- The last gear on the vertical drive shaft of a robot's wheel module. It turns a bevel wheel of 32 teeth at half its speed, with axes at 90°.
- Datum: the point where the axes cross; z up the shaft.
- Mate: straight teeth, module 2.5 at the heel, pressure angle 20°, face 13.
- Shaft: 15 in diameter, with a 5 x 5 x 18 key from z 39 to 57. A circlip below z 28 holds the gear up.
- Above, at z 57, a bearing 15 x 32 x 9. Its inner ring is 20.4 across; its outer ring stands still against the turning shaft.
- Torque 14 N m rated, 26 peak, both ways, up to 200 rpm.
- Packed in grease and never opened in service. 160 a year.

Half speed against 32 teeth means 16. At peak, 26 N m on a mean radius of 17 puts 1,530 N on a tooth. Over a face of 13, a mean module of 2.14 and a form factor of 0.31, that bends it to about 180 MPa, well within case-hardened 16MnCr5. The blank is turned, the teeth are milled, and the piece is then hardened and ground.

The keyway is the awkward feature. At the toe the rim between bore and tooth roots is about 4 thick, and a keyway 2.3 deep would halve it. So it stops in the hub, in a ring-shaped relief of 20.4. A broach would have to pass right through the bore, so the keyway is slotted with a single-point tool, which runs out in the relief. The key's end lies in that relief.

The hub is 30 in diameter. It would rub on the bearing's outer ring, so only a land of 19, 1 high, touches the inner ring. The keyway opens right through the land and leaves no thin fin.

The part in CadQuery (millimetres):

```python
"""Bevel pinion."""

import math
import cadquery as cq

LEAD_IN = 0.5  # chamfer on the hub's edge and the bore's upper mouth

WHEEL_D = 180
AXLE_Z = WHEEL_D / 2
CARRIER_Z = 173
B6002_D = 15
PINION_KEY_WIDTH, PINION_KEY_IN_HUB = 5, 2.3  # DIN 6885 A
MODULE = 2.5
PRESSURE_ANGLE = 20
SPIGOT_L = 26
LAND_D = 19
PINION_TEETH = 16
BEVEL_TEETH = 32
BEVEL_DEDENDUM = 1.2
BEVEL_BACKLASH = 0.15
CONE = MODULE / 2 * math.hypot(PINION_TEETH, BEVEL_TEETH)
PINION_ANGLE = math.degrees(math.atan2(PINION_TEETH, BEVEL_TEETH))
PINION_TOE, PINION_HUB_D, PINION_END = 28, 30, CARRIER_Z - SPIGOT_L - AXLE_Z
PINION_RELIEF_D, PINION_RELIEF = 20.4, (38.8, 42.8)  # its keyway ends here, in the hub, and leaves a full rim under the teeth


def on_cone(angle, rise, along=1.0):
    """Diameter and z of a point that stands rise above the pitch cone at the heel, drawn toward the apex by along."""
    s, c = math.sin(math.radians(angle)), math.cos(math.radians(angle))
    return 2 * along * (CONE * s + rise * c), along * (CONE * c - rise * s)


PINION_TIP, PINION_HEEL = on_cone(PINION_ANGLE, MODULE), on_cone(PINION_ANGLE, -2 * MODULE)


def involute(angle):
    return math.tan(angle) - angle


def half_space(radius, pitch_radius, width, pressure):
    """Half the angle of a tooth space at radius; width is the space on the pitch circle."""
    base = pitch_radius * math.cos(pressure)
    return width / 2 / pitch_radius + involute(math.acos(min(base / radius, 1))) - involute(pressure)


def bevel_flank(teeth, angle, steps=6):
    """One flank of the tooth space on +x, on the heel's back cone, from the root to beyond the tip, as (x, y, z)."""
    pitch = CONE * math.tan(math.radians(angle))
    points = []
    for k in range(steps + 1):
        rise = MODULE * (-BEVEL_DEDENDUM + (BEVEL_DEDENDUM + 1.3) * k / steps)
        turn = half_space(pitch + rise, pitch, math.pi * MODULE / 2 + BEVEL_BACKLASH, math.radians(PRESSURE_ANGLE)) * pitch / (MODULE * teeth / 2)
        d, z = on_cone(angle, rise)
        points.append(cq.Vector(d / 2 * math.cos(turn), d / 2 * math.sin(turn), z))
    return points


def bevel_space(teeth, angle):
    """A tooth space of a straight bevel gear: every line of it runs to the apex."""
    axis = cq.Vector(math.sin(math.radians(angle)), 0, math.cos(math.radians(angle)))
    wires = []
    for along in (0.6, 1.1):
        plane = cq.Plane(origin=axis * (CONE * along), xDir=(0, 1, 0), normal=axis)
        flank = [plane.toLocalCoords(p * (CONE * along / p.dot(axis))) for p in bevel_flank(teeth, angle)]
        right, left = [(p.x, p.y) for p in flank], [(-p.x, p.y) for p in flank]
        wires.append(
            cq.Workplane(plane)
            .moveTo(*right[0])
            .spline(right[1:], includeCurrent=True)
            .lineTo(*left[-1])
            .spline(left[-2::-1], includeCurrent=True)
            .close()
            .val()
        )
    return cq.Solid.makeLoft(wires, True)


# Turned blank, as (radius, z)
blank = (
    cq.Workplane("XZ")
    .polyline([
        (PINION_TIP[0] / 2 * PINION_TOE / PINION_TIP[1], PINION_TOE),
        (PINION_TIP[0] / 2, PINION_TIP[1]),
        (PINION_HEEL[0] / 2, PINION_HEEL[1]),
        (PINION_HUB_D / 2, PINION_HEEL[1]),
        (PINION_HUB_D / 2, PINION_END - 1 - LEAD_IN),
        (PINION_HUB_D / 2 - LEAD_IN, PINION_END - 1),
        (LAND_D / 2, PINION_END - 1),
        (LAND_D / 2, PINION_END),
        (B6002_D / 2 + LEAD_IN, PINION_END),
        (B6002_D / 2, PINION_END - LEAD_IN),
        (B6002_D / 2, PINION_TOE + 0.3),
        (B6002_D / 2 + 0.3, PINION_TOE),
    ])
    .close()
    .revolve(360, (0, 0, 0), (0, 1, 0))
)

# A tooth stands on +x
space = bevel_space(PINION_TEETH, PINION_ANGLE)
spaces = (
    cq.Workplane("XY")
    .polarArray(0, 180 / PINION_TEETH, 360, PINION_TEETH)
    .eachpoint(lambda loc: space.moved(loc))
)
toothed = blank.cut(spaces)

relief = (
    cq.Workplane("XY", origin=(0, 0, PINION_RELIEF[0]))
    .circle(PINION_RELIEF_D / 2)
    .extrude(PINION_RELIEF[1] - PINION_RELIEF[0])
)

# Keyway on the +x side of the bore
keyway = cq.Workplane("XY", origin=(0, 0, PINION_RELIEF[1])).box(
    B6002_D / 2 + PINION_KEY_IN_HUB,
    PINION_KEY_WIDTH,
    PINION_END - PINION_RELIEF[1],
    centered=(False, True, False),
)

result = toothed.cut(relief).cut(keyway)
```
